Background: a light mower trails on one small wheel, which rolls and scrubs sideways over grass and paving. Datum: wheel centre.

- Axle: fixed 8 mm stainless pin, 45 above the ground.
- Fork legs: 33.6 apart at the axle, closing to 32.8 at the top of the wheel.
- The underside of the fork's crown lies 52 above the wheel's centre.
- Load: 61 N at up to 0.4 m/s.
- It should not cut into soft turf when the mower turns.
- Water, grit, no lubrication by the owner.
- 60,000 a year.

The axle height sets the diameter at 90 mm, which leaves 7 mm under the fork's crown. The tread uses nearly all the room between the legs, 31.2 mm, to spread the load. It is slightly crowned, about 1 mm lower at its edges, so that it doesn't dig in while turning.

The hub is 32 mm long and runs straight on the pin with 0.2 mm of play. The pressure is only 61 / (8 × 32) = 0.24 MPa, so no bearing is needed. Plain PA6 suits this: it slides well on steel, and there are no glass fibres to score the pin.

Both widths leave room for a long wet spell. Soaked through, PA6 grows by about 2.5%: the hub to 32.8 mm and the tread to 32 mm, which leaves each 0.8 mm between the legs. Were both 0.8 mm wider, they would grow to 33.6 and 32.8 mm, which is all the room there is, and the wheel could bind. The price is some 1.6 mm of side play while the wheel is dry.

A 2.8 mm web in the middle joins hub and rim. Each side has eight ribs of 1.8 mm, and those on one side fall between those on the other, which avoids thick spots. The mould parts in the middle plane, and the bore is drilled to size.

The part in build123d (millimetres):

```python
"""Caster wheel."""

from math import atan2, cos, radians, tan
from build123d import *

def rect(width, length, r=0, x=0, y=0):
    return [(x + i * width / 2, y + j * length / 2, r) for i, j in ((-1, -1), (1, -1), (1, 1), (-1, 1))]


CASTER_R = 45
CASTER_W = 31.2  # soaked PA6 grows by 2.5%, and must still clear the fork's legs
AXLE_D = 8
RUNNING = 0.2


def outline(points, inset=0.0):
    """A closed outline with rounded corners, moved inward by inset."""
    spots = [Vector(p[0], p[1]) for p in points]
    hand = 1 if sum(a.cross(b).Z for a, b in zip(spots, spots[1:] + spots[:1])) > 0 else -1
    corners = []
    for k, p in enumerate(points):
        come, go = (spots[k] - spots[k - 1]).normalized(), (spots[(k + 1) % len(spots)] - spots[k]).normalized()
        turn = atan2(come.cross(go).Z, come.dot(go))
        left = Vector(-(come + go).Y, (come + go).X).normalized()
        corner = spots[k] + left * (hand * inset / cos(turn / 2))
        way = 1 if turn > 0 else -1
        r = max(p[2] - way * hand * inset, 0.3) if len(p) > 2 and p[2] else 0
        reach = r * tan(abs(turn) / 2)
        corners.append((corner - come * reach, corner + left * (way * r * (1 / cos(turn / 2) - 1)), corner + go * reach, r))
    edges = []
    for (start, middle, end, r), after in zip(corners, corners[1:] + corners[:1]):
        if r:
            edges.append(Edge.make_three_point_arc(start, middle, end))
        edges.append(Edge.make_line(end, after[0]))
    return Wire(edges)


def lofted(points, levels, on=Plane.XY):
    """The outline through levels (z, inset)."""
    return Solid.make_loft([on.offset(z) * outline(points, inset) for z, inset in levels], ruled=True)


def drafted(points, z0, z1, draft=1.0, inset=0.0, at=None, on=Plane.XY):
    """The outline from z0 to z1, true to size at z0 or at; it narrows toward +z by the draft."""
    true = z0 if at is None else at
    return lofted(points, [(z, inset + (z - true) * tan(radians(draft))) for z in (z0, z1)], on)


def turned(points, inset=0.0):
    """A profile (r, z) revolved about z."""
    return Solid.revolve(Plane.XZ * Face(outline(points, inset)), 360, Axis.Z)


def ribs(count, r0, r1, thick, root, tip, start=0):
    """Radial ribs, that thick at their tips."""
    rib = drafted(rect(r1 - r0, thick, 0, (r0 + r1) / 2), root, tip, 0.6 if tip > root else -0.6, at=tip)
    return [Rot(0, 0, start + 360 * k / count) * rib for k in range(count)]


half, r = CASTER_W / 2, CASTER_R
upper = [((AXLE_D + RUNNING) / 2, half + 0.4), (7, half + 0.4), (7.3, 1.4, 0.8), (r - 3.7, 1.4, 0.8), (r - 3.45, half), (r - 1.1, half, 2)]
with BuildPart() as wheel:
    add(turned(upper + [(r + 0.2, 0, 55)] + [(p[0], -p[1], *p[2:]) for p in reversed(upper)]))
    add(ribs(8, 6, r - 2.5, 1.8, 1, half - 2) + ribs(8, 6, r - 2.5, 1.8, -1, 2 - half, 22.5))

result = wheel.part
```
